Hot air from the engine bay must not get back to the cooler's inlet. We need a wall round the radiator that travels with the hood when the hood is lifted off; the radiator stays on the deck.

Datum: centre line, top of deck. The radiator is 540 mm to each side up to 590 mm, then narrows to 435 mm at 830 mm. Its foot flange reaches 595 mm out and is 8 mm high. The hood's inner faces stand at 799 mm up to a height of 110 mm, then lean in to 436 mm at 908 mm, where the hood's sloping top crosses.

On the right, two hoses and a cable pass within 665 mm of the centre and 35 mm of the deck. A lamp lead passes on each side, 345 mm out and about 865 mm up, with the camera's lead beside the right one. 40 a year.

Since the hood lifts off upwards, the wall must be an arch, open at the bottom. It is one flat piece of 3 mm mild steel, laser-cut and welded to the hood's sides. It carries only air pressure and its own weight.

The arch keeps at least 8 mm from the radiator so that the hood can be lowered over it without touching. That gap is about 2.6 m long, so it leaks through some 0.02 m², roughly 3 % of the radiator's face.

The outer edge follows the hood's inner faces, and the foot ends 2 mm above the deck. On the left a notch 16 mm high clears the cooler's flange. On the right the notch grows to 675 mm out and 45 mm high, for the hoses and the cable; being open below, it passes over them without disconnecting anything. The leads go through two 36 mm holes in the crown.

The part in CadQuery (millimetres):

```python
"""Bulkhead. Straddles the radiator, with a notch on the right for the winch's hoses and two holes for the lamps' leads.
Heights count from the ground: the top of the deck is z = 1650."""

import cadquery as cq
from math import hypot

DECK_Z = 1650
HOOD_T = 4
BAND_Z = 1760
ROOF_Z = 2703
ROOF_Y = -700
ROOF_X = 375
HOOD_X = 803
BROW = (-1020, 2318)
HOOD_LEAN = (HOOD_X - ROOF_X) / (ROOF_Z - BAND_Z)
BULKHEAD_Y, BULKHEAD_GAP, BULKHEAD_NOTCH, BULKHEAD_HOLE = -815, 8, (675, 1695), (345, 2522, 36)  # it parts the cooler's inlet from the engine bay
COVER_T = 3
RADIATOR = [(540, DECK_Z), (540, 2240), (435, 2480)]
COOLER_FOOT = 595


def hood_inside(z):
    return HOOD_X - HOOD_T * hypot(1, HOOD_LEAN) - HOOD_LEAN * (z - BAND_Z)


def leg(reach, high):
    return [
        (crown_x, crown),
        (side, shoulder),
        (side, high),
        (reach, high),
        (reach, foot),
        (wall, foot),
        (wall, BAND_Z - 8),
        (hood_inside(BAND_Z + 8), BAND_Z + 8),
        (hood_inside(top), top),
    ]


brow_run, brow_rise = ROOF_Y - BROW[0], ROOF_Z - BROW[1]
top = BROW[1] + ((BULKHEAD_Y - BROW[0]) * brow_rise - HOOD_T * hypot(brow_run, brow_rise)) / brow_run
(side, _), (_, shoulder), (crown_x, crown) = [(u + BULKHEAD_GAP, v + BULKHEAD_GAP) for u, v in RADIATOR]
foot, wall, (x, z, d) = DECK_Z + 2, HOOD_X - HOOD_T, BULKHEAD_HOLE
outline = [*[(-u, v) for u, v in leg(COOLER_FOOT + BULKHEAD_GAP, DECK_Z + 16)], *leg(*BULKHEAD_NOTCH)[::-1]]

result = (
    cq.Workplane("XZ", origin=(0, COVER_T, 0))
    .polyline(outline)
    .close()
    .pushPoints([(-x, z), (x, z)])
    .circle(d / 2)
    .extrude(COVER_T)
)
```
